The energy chain that feeds the robot's moving head ends on this bracket, behind the carriage's back plate.

Datum: the middle of the back plate's rear face, level with the top of the bridge beam; x right, y rearwards, z up. The back plate offers M4 threads at x = 0 and 50, z = 20 and 63. The chain's end rests at z = 89 and is held by two M4 screws from above at x = 17, y = 79 and 101. A tie for the cables is screwed beside it with M3, at x = 1, y = 90. The chain leaves to the right from a pin at x = 34 and fills y = 70 to 110. It bends down at a radius of 45 mm, and at the right end of the carriage's travel that bend starts only 7 mm past the pin. Wiring leaves the back plate through an opening whose inner part, x = -58 to -44 and z = 20 to 50 with corners of 5 mm radius, must stay free.

Chain and cables pull with up to 20 N in any direction while the carriage shuttles at 600 mm/s. Stay 5 mm clear of the beam. We build 300 a year.

An upright face and a level shelf call for one fold, so I cut the bracket by laser from 3.04 mm 5052 sheet, which bends well at a 3.5 mm inside radius. A milled angle would waste most of its block.

The shelf is 113 mm deep and, at the fold, 83.5 mm wide. 20 N at 90 mm makes 1.8 N m, and over that width the bend sees about 14 MPa. With the 26 mm of upright above the screws it gives by some 0.7 mm, which a chain does not notice.

The shelf's rear right corner, beyond x = 34 and y = 65, is cut away for the chain. At the right end of travel the last link tips down by about 8 degrees. A full shelf would reach 23.5 mm past the chain's pin, so the link would strike its edge by some 3 mm and the chain would bind over the last 12 mm. The cut leaves 5 mm beside the chain, and the fold keeps its full width.

Threads in 3 mm sheet would be short for M4, so the shelf has holes for clinch nuts, pressed in from below. The upright flange ends 10 mm above the beam. It runs on to x = -111 at the left, with a rounded opening for the wiring. That arm stops 12 mm below the bend, so the fold stays one straight line. The bracket is tumbled and powder coated, which leaves no sharp edge near the cables.

The part in build123d (millimetres):

```python
"""Chain bracket. x and y are the brief's; the brief's z = 0, the top of the beam, is z = 592 here."""

import math
from build123d import *

X, Y, Z = Vector(1, 0, 0), Vector(0, 1, 0), Vector(0, 0, 1)
ADD, CUT = Mode.ADD, Mode.SUBTRACT


def both(half, middle=0):
    return middle - half, middle + half


def grid(xs, ys, zs):
    """Every point that the given x, y and z values make."""
    xs, ys, zs = ([v] if isinstance(v, (int, float)) else v for v in (xs, ys, zs))
    return [(x, y, z) for x in xs for y in ys for z in zs]


def frame(origin, z_dir=Z, x_dir=None):
    return Plane(origin, x_dir=x_dir, z_dir=z_dir).location


SHEET, PLATE, BEND = 1.52, 3.04, 1.6  # the two sheet gauges, and the inside radius of the thin one
CLEAR = {2: 2.4, 3: 3.4, 4: 4.5, 5: 5.5, 6: 6.6, 8: 9}  # ISO 273 medium
CLINCH = {3: 4.2, 4: 5.4}  # holes for self-clinching nuts and spacers
BEAM_Z = 547
BEAM = 45
BEAM_LOW, BEAM_TOP = both(BEAM, BEAM_Z)
X_POSE = 46
X_WEB = 202
X_FACE = 57
CHAIN_Y = 235
CHAIN_END, CHAIN_RISE, CHAIN_TAB, CHAIN_TIE, CHAIN_HOLES = 80, 89, 17, 33, both(11)
Z_UNIT = Pos(X_POSE, X_WEB - X_FACE, 0)
Z_HALF = 59
Z_IN = Z_HALF - SHEET
BRACKET_SCREWS, BRACKET_LEFT, SHELF = grid((0, 50), 0, (612, 655)), -111, BEAM_TOP + CHAIN_RISE
PASS_Z = 627  # the middle of the opening for the wiring


def shape(*corners, r=0):
    """A sketch through corners (u, v) or (u, v, radius); r rounds all the others."""
    radii = {c[:2]: c[2] if len(c) > 2 else r for c in corners}
    with BuildSketch(mode=Mode.PRIVATE) as sketch:
        Polygon(*radii, align=None)
        for radius in sorted(set(radii.values()) - {0}):
            spots = [c for c in radii if radii[c] == radius]
            fillet([v for v in sketch.vertices() if any(math.dist((v.X, v.Y), c) < 1e-4 for c in spots)], radius)
    return sketch.sketch


def panel(us, vs, r=0):
    return shape((us[0], vs[0]), (us[1], vs[0]), (us[1], vs[1]), (us[0], vs[1]), r=r)


def folded(line, t=SHEET, r=BEND):
    """The section of a folded sheet that lies to the left of the line."""
    ways = [(Vector(b) - Vector(a)).normalized() for a, b in zip(line, line[1:])]
    near, far = [], []
    for point, before, after in zip(line, [ways[0], *ways], [*ways, ways[-1]]):
        turn = before.cross(after).Z
        across = Vector(point) + Z.cross(before + after) * t / (1 + before.dot(after))
        radii = (0, 0) if abs(turn) < 1e-9 else (r + t, r) if turn > 0 else (r, r + t)
        near.append((*point, radii[0]))
        far.append((across.X, across.Y, radii[1]))
    return shape(*near, *reversed(far))


def prism(axis, sketch, ends, mode=ADD):
    """Extrudes a sketch between two places on an axis; its u, v are y, z for x, x, z for y and x, y for z."""
    plane, way = {"x": (Plane.YZ, X), "y": (Plane.XZ, Y), "z": (Plane.XY, Z)}[axis]
    extrude(Pos(way * min(ends)) * plane.location * sketch, amount=abs(ends[1] - ends[0]), dir=way, mode=mode)


def boss(points, out, d, height, mode=ADD):
    with Locations(*[frame(p, out) for p in points]):
        Cylinder(d / 2, height, align=(Align.CENTER, Align.CENTER, Align.MIN), mode=mode)


def drill(points, out, d, depth):
    """Holes from points on a face that looks along out."""
    boss(points, -out, d, depth, CUT)


CHAIN_HEAD = grid(CHAIN_END - CHAIN_TAB - X_POSE, [CHAIN_Y - Z_UNIT.position.Y + y for y in CHAIN_HOLES], SHELF)
CHAIN_HEAD_TIE = (CHAIN_END - CHAIN_TIE - X_POSE, CHAIN_Y - Z_UNIT.position.Y, SHELF)

with BuildPart() as bracket:
    prism("x", folded([(113, SHELF), (0, SHELF), (0, BEAM_TOP + 10)], PLATE, 3.5), (-26, Z_IN))
    prism(
        "y", shape((0, BEAM_TOP + 10), (0, 668), (-26, 668), (-26, 662, 2), (BRACKET_LEFT, 662, 2), (BRACKET_LEFT, BEAM_TOP + 10, 2)), (0, PLATE)
    )
    prism("y", panel((-58, -44), both(15, PASS_Z), 5), (0, PLATE), CUT)
    prism("z", panel((CHAIN_END - X_POSE, Z_IN + 10), (65, 123), 3), (SHELF - PLATE, SHELF), CUT)  # from the pin on, the chain's last link tips down here
    drill(BRACKET_SCREWS, -Y, CLEAR[4], PLATE)
    drill(CHAIN_HEAD, Z, CLINCH[4], PLATE)
    drill([CHAIN_HEAD_TIE], Z, CLINCH[3], PLATE)

result = bracket.part
```
